A fixed post carries a small rotating vacuum chuck and brings the vacuum up through its middle; we need 40 a year. Heights count from the lower bearing's underside. The post is held in a 10 mm bore of a 6 mm plate whose top is at -2 mm, and a fitting with a 4 mm long M5 thread enters from below. Two ball bearings, 10 x 19 x 5 mm with inner rings 12.9 mm across, sit at 0 and 12 mm; they come already pressed into their hub, so they must go on by hand. A wave washer, 0.8 mm high when working, a 0.5 mm shim and a 10 mm circlip (DIN 471) preload them with 30 N. The chuck's 7.6 mm bore turns round the post's top from 24.2 to 30 mm and is sealed there by a 6 x 1 mm O-ring. The belt pulls about 27 N at 10.5 mm, at 60 rpm.

All fits are round and on one axis, so this is a turned part. I take 303 stainless: it cuts cleanly and does not rust where the seal sits.

The foot is 10.03 mm and presses into the plate over its full 6 mm. A collar 12.8 mm across stops it and carries the lower bearing; it stays inside the inner ring's 12.9 mm, so it cannot rub on anything that turns. The journal is 9.99 mm, a sliding fit, since pressing here would push through the balls. The circlip's groove comes at 18.2 mm, after bearings, washer and shim.

Above that the post steps down to 7.5 mm, with 0.05 mm of air all round in the chuck's bore. The O-ring's groove is 6 mm across, which squeezes the 1 mm cord by 20 %. The post ends at 29 mm, 1 mm short of the bore's end.

A 3 mm hole carries the vacuum. The belt's pull gives only about 3 MPa at the journal's root. Journal and grooves are cut in one chucking so that they run true.

CAD program (FreeCAD, mm):

```python
"""Chuck post."""

import math
import FreeCAD as App
import Part
from FreeCAD import Vector

CHUCK_BEARING = (10, 19, 5, 12.9)
SLIDING_FIT = 0.01  # g6: an inner ring that stands still is pushed on by hand, so that no fit is made through the balls
STAGE_LEVELS = (143, 151, 171, 181, 192)
STAGE_Z = STAGE_LEVELS[-1]
INSERT_T = 6
CHUCK_Z = STAGE_Z + 2  # the hub's lower end; the spindle's heights count from here
CHUCK_SPACER, PRELOAD_SHIM = (17, 18.9, 7), (10, 16, 0.5)  # bore, outside, width
WAVE_WASHER = (10.2, 16, 0.8)
CIRCLIP_T = 1
CIRCLIP_ROOT = 9.6
SEAL_Z, SEAL_BORE = 26, 7.6
PITCH = {3: 0.5, 4: 0.7, 5: 0.8, 8: 1.25}
TAP_DRILL = {3: 2.5, 4: 3.3, 5: 4.2, 8: 6.8}

POINT = math.tan(math.radians(20))  # cone of a 140 degree drill


def turned(*corners):
    """A solid of revolution about z from corners (r, z)."""
    points = [Vector(r, 0, z) for r, z in corners]
    profile = Part.Face(Part.makePolygon(points + points[:1]))
    return profile.revolve(Vector(0, 0, 0), Vector(0, 0, 1), 360)


def blind_thread(m, top, engaged):
    """A tapped hole: the thread runs 1.5 pitches past the screw, the drill three more."""
    end = top - math.ceil(engaged + 1.5 * PITCH[m])
    core, floor = TAP_DRILL[m] / 2, end - math.ceil(6 * PITCH[m]) / 2
    return turned((0, top), (m / 2, top), (m / 2, end), (core, end), (core, floor), (0, floor - core * POINT))


def chamfered(r, z0, z1, lead, at_start):
    """The corners (r, z) of a round seat with a chamfer at its free end."""
    return [(r - lead, z0), (r, z0 + lead), (r, z1)] if at_start else [(r, z0), (r, z1 - lead), (r - lead, z1)]


def stepped(foot, collar, journal, *grooves):
    """A pin with a foot to press in, a collar (r, z0, z1), a journal and grooves (r, z0, z1)."""
    r, z0, z1 = collar
    pin = turned((0, foot[0][1]), *foot, (r, z0), (r, z1), *journal, (0, journal[-1][1]))
    for root, g0, g1 in grooves:
        pin = pin.cut(turned((root, g0), (r, g0), (r, g1), (root, g1)))
    return pin


POST_UNDER = CHUCK_Z - STAGE_Z + INSERT_T
POST_COLLAR, SEAL_GROOVE, POST_BORE = (6.4, STAGE_Z - CHUCK_Z, 0), (3, SEAL_Z - 0.7, SEAL_Z + 0.7), 3  # the groove is for an O-ring 6 x 1
CHUCK_BEARING_ZS = (0, CHUCK_BEARING[2] + CHUCK_SPACER[2])
BEARING_STACK = CHUCK_BEARING_ZS[1] + CHUCK_BEARING[2]
CIRCLIP_Z = BEARING_STACK + WAVE_WASHER[2] + PRELOAD_SHIM[2]
CIRCLIP_GROOVE, JOURNAL_L = (CIRCLIP_ROOT / 2, CIRCLIP_Z - 0.1, CIRCLIP_Z + CIRCLIP_T), CIRCLIP_Z + CIRCLIP_T + 1.2
POST_FOOT = chamfered(CHUCK_BEARING[0] / 2 + 0.015, -POST_UNDER, POST_COLLAR[1], 0.4, True)
POST_JOURNAL = [*chamfered((CHUCK_BEARING[0] - SLIDING_FIT) / 2, 0, JOURNAL_L, 0.4, False), *chamfered(SEAL_BORE / 2 - 0.05, JOURNAL_L, SEAL_Z + 3, 0.4, False)]

post = stepped(POST_FOOT, POST_COLLAR, POST_JOURNAL, SEAL_GROOVE, CIRCLIP_GROOVE)
facing_down = App.Placement(Vector(0, 0, -POST_UNDER), App.Rotation(Vector(1, 0, 0), 180))
post = post.cut(blind_thread(5, 0, 4).transformed(facing_down.toMatrix()))
post = post.cut(Part.makeCylinder(POST_BORE / 2, POST_UNDER + SEAL_Z + 3, Vector(0, 0, -POST_UNDER)))

result = post.removeSplitter()
Part.show(result)
```
